- Two of these, 88 mm apart, hold down the lower end of a breaker's closing spring. That makes 4,000 a year.
- Heights count from the underside of the frame's floor, a 3 mm mild steel sheet with a 26 mm hole for each.
- Above lies the spring's anchor bar. Its flat underside rests at 23.5 mm, and it is tapped M8 on the boss's axis.
- An M8 x 80 hexagon bolt comes up from below. Its head is 13 mm across flats and 5.3 mm high, on a washer of 18 x 2 mm.
- The breaker stands on a flat shelf, so nothing may project below the floor, but a socket must reach the bolt.
- The charged spring pulls the bar up with 2,130 N, half of it on each boss: 1,065 N.
- Rooms are dusty and sometimes damp.

The bolt's head has to pull on the floor without standing out under it. I turn the boss from S235 bar, since it is welded to a mild steel floor, and coat it with the frame.

A spigot of 25.9 mm centres it in the floor's hole. Above that it is 30 mm across, so a shoulder 2 mm wide sits on the sheet and is welded round. The boss ends at 23.5 mm, where the bar is drawn down on it.

From below, a well 21 mm wide and 9 mm deep takes the washer and head. Together they are 7.3 mm high, so the head stays 1.7 mm inside, and a socket fits round it. The bolt passes a 9 mm hole.

Between well and bar 14.5 mm of steel remain. The spring's pull presses the washer on it with 1,065 N / 191 mm² = 5.6 MPa, so the weld to the thin floor matters more than the boss.

The model, in build123d:

```python
"""Anchor boss."""

from build123d import *

RUN = 0.05  # off a shaft or pin that runs in a reamed hole or a bush
CLEAR = {3: 3.4, 4: 4.5, 5: 5.5, 6: 6.6, 8: 9, 10: 11, 12: 13}
WIDTH = 566
SHEET = 3
SOCKET_ACCESS_D = 26
CAM = (236, 263)
CLOSING_ANCHOR = (CAM[0], 32)
ANCHOR_HEX = 17
ANCHOR_M = 8
ANCHOR_BOSS_D, ANCHOR_WELL_D, ANCHOR_WELL = 30, 21, 9  # the bolts' heads lie above the floor's underside
UP = (Align.CENTER, Align.CENTER, Align.MIN)


def bore(diameter, place=(0, 0, 0), way=(0, 0, 1), depth=None):
    """A hole in the piece at hand: right through, or from place along way."""
    with Locations(Plane(place, z_dir=way)):
        Cylinder(diameter / 2, depth or 2 * WIDTH, align=UP if depth else Align.CENTER, mode=Mode.SUBTRACT)


def end_rims(part):
    """The outer edges of both ends of a piece that lies along z."""
    faces = part.faces().filter_by(Plane.XY).sort_by(Axis.Z)
    return faces[0].outer_wire().edges() + faces[-1].outer_wire().edges()


def stepped(*steps, edge=0.5):
    """A turned piece along z from (diameter, from, to) steps."""
    with BuildPart() as piece:
        for diameter, start, end in steps:
            with Locations((0, 0, (start + end) / 2)):
                Cylinder(diameter / 2, abs(end - start))
        chamfer(end_rims(piece.part), edge)
    return piece.part


with BuildPart() as boss:
    add(stepped((SOCKET_ACCESS_D - 2 * RUN, 0, SHEET), (ANCHOR_BOSS_D, SHEET, CLOSING_ANCHOR[1] - ANCHOR_HEX / 2)))
    bore(CLEAR[ANCHOR_M])
    bore(ANCHOR_WELL_D, depth=ANCHOR_WELL)

result = boss.part
```
